This shell closes a servo's gear room and fixes the servo to the model. Datum: rim z 0, case centre x 0, y 0.

- Panel: cut-out 41 x 20.5, face at z 2; holes 49.5 x 10 for 4.5 mm grommets.
- Lower shell: outline 40.7 x 20; lip 1 mm high, 1.25 mm inside it.
- Output, x -9.85: bearing 6x10x3 from z 10.3, 170 N radial; Ø6 shaft leaves upward; arm hub from z 14.9.
- Bushes Ø4.5x1.6 from z 10.15 at x 1.15 (119 N) and 10.15; pins end at z 11.75.
- Gears: Ø16.7 at x -9.85 to z 7.65; Ø14.5 at x 1.15, z 8 to 10; Ø15.4 at x 10.15 to z 3.3.
- A Ø2 pin on the output, radius 5.4, top z 9.95, points to -x at mid-travel. Stop it at ±90° against 191 N.
- Screws Ø2 at (±17.9, ±7.6) rise to z 6.
- Label 10.5 x 16 on top.

-10 to 50 °C; 100,000 yearly.

Bearing and mounting tabs belong in the same piece, because the 170 N then reaches the panel without crossing a seam. PA6-GF30 is stiff enough and moulds all the seats at once. The mould parts at the tabs' underside, where the body is widest.

The bearing pocket is 0.04 mm under size and ends on a shoulder; a conical boss covers it. Both bushes have bosses 6.7 mm across, and a 1.1 mm rib ties them to the bearing housing. The tabs are 2.5 mm thick, with a rib between each pair of slotted holes.

Each stop is a rib to the side wall with a round seat for the pin and a buttress behind it. The bearing's entry cuts into the seat, leaving about 1.3 x 1.7 mm, so 191 N gives some 85 MPa. That needs a stall test.

The 1.7 mm pilot holes take the last 6 mm of each screw, about 4 mm of it at full thread. The label lies in a 0.1 mm recess. A wavy groove divides the top panels.

The model, in build123d:

```python
"""Top case."""

from functools import cache
from math import cos, radians, sin, tan
from typing import NamedTuple
from build123d import *

CASE_L, CASE_W, CASE_R = 40.7, 20, 0.8
TOP_H = 14.4
DRAFT, BLEND, EDGE, SEAM = 0.5, 0.4, 0.2, 0.1
SLIP = 0.05  # play at a locating lip, a pilot or a thrust face
END_PLAY = 0.15  # over each gear stack and the output's shoulder, so that closing the case clamps nothing
ROOM = 0.2  # where sizes of several pieces add up
SCREW_X, SCREW_Y = 17.9, 7.6
SCREW_CLEAR, SCREW_PILOT, PILOT_DEPTH = 2.15, 1.7, {-SCREW_X: 9, SCREW_X: 7}
POST_R = 2.25  # corner posts round the screws
TOP_WALL, ROOF_Z, ROOF_W = 1.2, 11.5, 15.4
END_Z, SHOULDER_Z, FAR_END_Z, PAD_Z = 9.8, 12.5, 8.3, 13
BEVEL_X, SLOPE_X = -16.4, 1.8
PAD_W, PAD_DRAFT = 17.9, 2
PLATE_X, PLATE_LEAN = -18.4, 20
WAVE_X, WAVE_DEPTH, WAVE_PITCH, GROOVE_W, PANEL_R = 0.3, 1.3, 8.2, 1, 0.5
NOSE_X, NOSE_R, NOSE_RUN, NOSE_DROP, NOSE_CROWN = 14.6, 41, 3.5, 4.6, 9
CONE_D, CONE_TOP_D, CONE_STEP_D, CONE_STEP_H, SHAFT_HOLE = 14.5, 10.6, 9.6, 0.15, 6.3
LABEL_X, LABEL_L, LABEL_W, LABEL_R, FILM = 7.65, 10.5, 16, 0.7, 0.1
MOUNT_L, MOUNT_W, MOUNT_D, MOUNT_SLOT = 49.5, 10, 4.6, 2.6
TAB_L, TAB_W, TAB_R, TAB_Z, TAB_T = 55, 17.6, 0.9, 2, 2.5
TAB_RIB_L, TAB_RIB_W, TAB_RIB_H = 48.6, 1.8, 0.7
RIB_T = 1.1


class Gear(NamedTuple):
    module: float
    teeth: int
    shift: float
    z0: float
    z1: float

    @property
    def pitch_d(self):
        return self.module * self.teeth

    @property
    def tip_d(self):
        return self.pitch_d + 2 * self.module * (1 + self.shift)

    @property
    def root_d(self):
        return self.tip_d - 4.5 * self.module

    @property
    def seat_d(self):
        """A pinion's teeth are turned down to this where they key its wheel."""
        return self.pitch_d + 1.2 * self.module

    @property
    def hole_d(self):
        """Across the inner teeth of the wheel that sits on this pinion."""
        return self.pitch_d - 0.5 * self.module

    @property
    def mouth_d(self):
        """The countersink of that wheel's hole, which clears the corner of the seat."""
        return self.seat_d + ROOM

    @property
    def width(self):
        return self.z1 - self.z0


SHIFT = 0.35
MOTOR_PINION = Gear(0.3, 10, SHIFT, 0.1, 1.8)
WHEEL_1 = Gear(0.3, 50, -SHIFT, 0.4, 1.4)
PINION_1 = Gear(0.3, 10, SHIFT, WHEEL_1.z0, 3.55)
PINION_2 = Gear(0.4, 10, SHIFT, 5, 10)
WHEEL_3 = Gear(0.4, 35, -SHIFT, 8, PINION_2.z1)
PINION_3 = Gear(0.5, 12, SHIFT, PINION_1.z1 + SLIP, WHEEL_3.z1)
OUTPUT_GEAR = Gear(0.5, 32, -SHIFT, 3.65, 7.65)
PRESS = 0.02  # taken off the radius of the bearing's and the bushes' pockets, so each is pressed in by twice this across; the pins slip into their bushes
OUTPUT_X = -9.85
CENTRE_X = OUTPUT_X + (OUTPUT_GEAR.pitch_d + PINION_3.pitch_d) / 2
MOTOR_X = CENTRE_X + (WHEEL_1.pitch_d + MOTOR_PINION.pitch_d) / 2
PIN_TOP = 11.75
BUSH_D, BUSH_BOSS_D, BUSH_LEAD, PIN_RELIEF_D = 4.5, 6.7, 0.2, 2
TOP_BUSH_Z = PINION_3.z1 + END_PLAY
TOP_BUSH_L = 1.6
STOP_D = 2
STOP_R = 5.4
STOP_RIB_T = 1.6
STOP_RIB_Z = OUTPUT_GEAR.z1 + 0.4
STOP_FACE, BUTTRESS_L = 0.4, 5


class Bearing(NamedTuple):
    bore: float
    outside: float
    width: float
    land: float  # outside of the inner ring
    z: float


UPPER = Bearing(6, 10, 3, 7.1, 10.3)
RELIEF, RING_LAND, LEAD_IN = 0.15, 0.6, 0.3


def lean(height, angle=DRAFT):
    """How far a drafted wall moves over its height."""
    return height * tan(radians(angle))


CORNERS = [(x * SCREW_X, y * SCREW_Y) for x in (-1, 1) for y in (-1, 1)]
STAND = (Align.CENTER, Align.CENTER, Align.MIN)


def level(z):
    return Plane.XY.offset(z)


def drafted(plan, height, angle=DRAFT):
    """A level sketch drawn up, or down, with walls that lean in."""
    way = Vector(0, 0, 1 if height > 0 else -1)
    walls = []
    for face in plan.faces():
        prism = Solid.extrude(face, way * abs(height))
        sides = [f for f in prism.faces() if abs(f.normal_at().Z) < 0.5]
        walls.append(prism.draft(sides, Plane(face.center(), z_dir=way), angle))
    return walls


def room_plan(z, wall, post_r, blend=BLEND):
    """The inside of a shell: a rectangle less the four screw posts."""
    with BuildSketch(level(z)) as plan:
        Rectangle(CASE_L - 2 * wall, CASE_W - 2 * wall)
        with GridLocations(2 * (SCREW_X + POST_R), 2 * (SCREW_Y + POST_R), 2, 2):
            RectangleRounded(2 * (POST_R + post_r), 2 * (POST_R + post_r), post_r, mode=Mode.SUBTRACT)
        fillet(plan.vertices().filter_by(lambda v: min(CASE_L / 2 - abs(v.X), CASE_W / 2 - abs(v.Y)) < wall + 0.01), blend)
    return plan.sketch


def wave_plan(z, x, far_x):
    """A level area right across the top case, from its wavy edge at x to far_x; two of them overlap in the groove."""
    rise = [(x - WAVE_DEPTH * (k % 2), k * WAVE_PITCH / 2) for k in range(-2, 3)]
    with BuildSketch(level(z)) as plan:
        with BuildLine():
            Spline(rise, tangents=[(0, 1)] * len(rise))
            Polyline(rise[-1], (x, CASE_W), (far_x, CASE_W), (far_x, -CASE_W), (x, -CASE_W), rise[0])
        make_face()
    return plan.sketch


def shoulder_profile(inset):
    """Side view of the top case's body: bevel, shoulder and long slope."""
    end = CASE_L / 2
    with BuildSketch(Plane.XZ) as profile:
        Polygon((-end, -5), (end, -5), (end, FAR_END_Z), (SLOPE_X, SHOULDER_Z), (BEVEL_X, SHOULDER_Z), (-end, END_Z), align=None)
        if inset:
            offset(amount=-inset, kind=Kind.INTERSECTION)
    return profile.sketch


def top_panels():
    """The plate round the output and the label pad with its rounded nose, a wavy groove between them."""
    foot_z = PAD_Z - NOSE_DROP
    with BuildPart() as panels:
        with BuildSketch(Plane.XZ):
            with BuildLine():
                RadiusArc((NOSE_X, PAD_Z), (NOSE_X + NOSE_RUN, foot_z), NOSE_CROWN)
                Polyline((NOSE_X + NOSE_RUN, foot_z), (NOSE_X - NOSE_R, foot_z), (NOSE_X - NOSE_R, PAD_Z), (NOSE_X, PAD_Z))
            make_face()
        revolve(axis=Axis((NOSE_X - NOSE_R, 0, 0), (0, 0, 1)))
        with BuildSketch(Plane.YZ):
            with Locations((0, foot_z)):
                Trapezoid(PAD_W + 2 * lean(NOSE_DROP, PAD_DRAFT), NOSE_DROP, 90 - PAD_DRAFT, align=(Align.CENTER, Align.MIN))
        extrude(amount=CASE_L, both=True, mode=Mode.INTERSECT)
        split(bisect_by=Plane((PLATE_X, 0, PAD_Z), z_dir=(cos(radians(PLATE_LEAN)), 0, -sin(radians(PLATE_LEAN)))))
        extrude(wave_plan(SHOULDER_Z, WAVE_X, CASE_L) & wave_plan(SHOULDER_Z, WAVE_X + GROOVE_W, -CASE_L), amount=1, dir=(0, 0, 1), mode=Mode.SUBTRACT)
        fillet(panels.edges(Select.LAST).filter_by(lambda e: e.length < 1 and SHOULDER_Z + EDGE < e.center().Z < PAD_Z - EDGE and abs(e.center().Y) > PAD_W / 2), PANEL_R)
        fillet(panels.edges().filter_by(lambda e: e.bounding_box().min.Z > PAD_Z - 0.01 or e.bounding_box().max.Z > PAD_Z - 0.01 and e.length > 1), 0.12)
    return panels.part


def tabs():
    """Both mounting tabs, with their slotted holes and the rib between."""
    with BuildSketch(level(TAB_Z)) as plan:
        RectangleRounded(TAB_L, TAB_W, TAB_R)
        with GridLocations(MOUNT_L, MOUNT_W, 2, 2):
            Circle(MOUNT_D / 2, mode=Mode.SUBTRACT)
        with GridLocations(TAB_L, MOUNT_W, 2, 2):
            Rectangle(TAB_L - MOUNT_L, MOUNT_SLOT, mode=Mode.SUBTRACT)
    with BuildPart() as plate:
        add(drafted(plan.sketch, TAB_T))
        fillet(plate.edges().group_by(Axis.Z)[-1], EDGE)
        with BuildSketch(level(TAB_Z + TAB_T)):
            SlotOverall(TAB_RIB_L, TAB_RIB_W)
        extrude(amount=TAB_RIB_H)
        fillet(plate.edges().group_by(Axis.Z)[-1], 1.5 * EDGE)
    return plate.part


def top_room():
    """The room for the gears: full width under the shoulders, narrower under the panels."""
    with BuildPart() as vault:
        with BuildSketch(Plane.XZ):
            Polygon((BEVEL_X + 1, 5), (NOSE_X + 0.7, 5), (NOSE_X + 0.7, FAR_END_Z + 1.3), (NOSE_X - 1, ROOF_Z), (BEVEL_X + 1, ROOF_Z), align=None)
        extrude(amount=CASE_W, both=True)
        with BuildSketch(level(5)):
            Rectangle(CASE_L, ROOF_W)
        extrude(amount=ROOF_Z, taper=DRAFT, mode=Mode.INTERSECT)
    with BuildPart() as room:
        extrude(shoulder_profile(TOP_WALL), amount=CASE_W, both=True)
        add(vault.part)
        add(drafted(room_plan(0, TOP_WALL, POST_R), PAD_Z), mode=Mode.INTERSECT)
    return room.part


def bush_pocket(depth, pin_depth):
    """From its mouth along +Z: lead-in, seat, a shoulder for the bush, and room for the pin's end."""
    r = BUSH_D / 2 - PRESS
    with BuildPart() as pocket:
        with BuildSketch(Plane.XZ):
            Polygon((0, 0), (r + BUSH_LEAD, 0), (r, BUSH_LEAD), (r, depth), (PIN_RELIEF_D / 2, depth), (PIN_RELIEF_D / 2, pin_depth), (0, pin_depth), align=None)
        revolve(axis=Axis.Z)
    return pocket.part


@cache
def make_top_case():
    """Origin: the middle of the rim."""
    with BuildPart() as case:
        # Body, widest at the underside of the tabs
        with BuildSketch(level(TAB_Z)) as outline:
            RectangleRounded(CASE_L, CASE_W, CASE_R)
        extrude(amount=PAD_Z, taper=DRAFT)
        extrude(outline.sketch, amount=-TAB_Z, taper=DRAFT)
        chamfer(case.edges().group_by(Axis.Z)[0], SEAM)
        extrude(shoulder_profile(0), amount=CASE_W, both=True, mode=Mode.INTERSECT)
        fillet(case.edges().filter_by(lambda e: e.bounding_box().min.Z > FAR_END_Z - 0.5), EDGE)
        add(top_panels())
        with BuildSketch(level(PAD_Z)):
            with Locations((LABEL_X, 0)):
                RectangleRounded(LABEL_L + 2 * FILM, LABEL_W + 2 * FILM, LABEL_R + FILM)
        extrude(amount=-FILM, mode=Mode.SUBTRACT)
        # Conical boss over the upper bearing
        with Locations((OUTPUT_X, 0, PAD_Z)):
            Cone(CONE_D / 2, CONE_TOP_D / 2, TOP_H - CONE_STEP_H - PAD_Z, align=STAND)
            Cylinder(CONE_STEP_D / 2, TOP_H - PAD_Z, align=STAND)
        add(tabs())
        # Gear room, bearing housing, and the bosses of both bushes with a rib that ties them to it
        add(top_room(), mode=Mode.SUBTRACT)
        with Locations((OUTPUT_X, 0, UPPER.z)):
            Cylinder(UPPER.outside / 2 + TOP_WALL, SHOULDER_Z - UPPER.z - 0.5, align=STAND)
        with Locations((OUTPUT_X, 0, UPPER.z + ROOM)):
            Box(MOTOR_X - OUTPUT_X, RIB_T, PIN_TOP - UPPER.z - ROOM, align=(Align.MIN, Align.CENTER, Align.MIN))
        with Locations((CENTRE_X, 0, TOP_BUSH_Z), (MOTOR_X, 0, TOP_BUSH_Z)):
            Cylinder(BUSH_BOSS_D / 2, TOP_BUSH_L, align=STAND)
            add(bush_pocket(TOP_BUSH_L, PIN_TOP + ROOM - TOP_BUSH_Z), mode=Mode.SUBTRACT)
        # Two stops for the output gear's pin: a rib to the wall, a buttress in line with the blow, and a round seat
        with BuildSketch(level(PIN_TOP), mode=Mode.PRIVATE) as stops:
            with Locations((OUTPUT_X + STOP_FACE, 0)):
                Rectangle(STOP_RIB_T + STOP_FACE, PAD_W, align=(Align.MIN, Align.CENTER))
                with GridLocations(0, UPPER.outside + STOP_RIB_T, 1, 2):
                    Rectangle(BUTTRESS_L, STOP_RIB_T, align=(Align.MIN, Align.CENTER))
        add(drafted(stops.sketch, STOP_RIB_Z - PIN_TOP))
        with Locations(*[(OUTPUT_X - SLIP, side * STOP_R, STOP_RIB_Z) for side in (-1, 1)]):
            Cone(STOP_D / 2 + SLIP + lean(UPPER.z - STOP_RIB_Z), STOP_D / 2 + SLIP, UPPER.z - STOP_RIB_Z, align=STAND, mode=Mode.SUBTRACT)
        with Locations((OUTPUT_X, 0, STOP_RIB_Z)):
            Cone(UPPER.outside / 2 + 2 * SLIP, UPPER.outside / 2 + SLIP, UPPER.z - STOP_RIB_Z, align=STAND, mode=Mode.SUBTRACT)
        with BuildSketch(Plane.XZ):
            with Locations((OUTPUT_X, UPPER.z)):
                r, w = UPPER.outside / 2 - PRESS, UPPER.width
                Polygon((0, 0), (r + LEAD_IN, 0), (r, LEAD_IN), (r, w), (r - RING_LAND, w), (r - RING_LAND, w + RELIEF), (SHAFT_HOLE / 2, w + RELIEF),
                        (SHAFT_HOLE / 2, TOP_H), (0, TOP_H), align=None)
        revolve(axis=Axis((OUTPUT_X, 0, 0), (0, 0, 1)), mode=Mode.SUBTRACT)
        # Pilot holes for the case screws
        for x, y in CORNERS:
            with Locations((x, y)):
                Cone(SCREW_PILOT / 2, SCREW_PILOT / 2 - lean(PILOT_DEPTH[x]), PILOT_DEPTH[x], align=STAND, mode=Mode.SUBTRACT)
                Cone(SCREW_CLEAR / 2, SCREW_PILOT / 2 - SLIP, LEAD_IN, align=STAND, mode=Mode.SUBTRACT)
    return case.part


result = make_top_case()
```
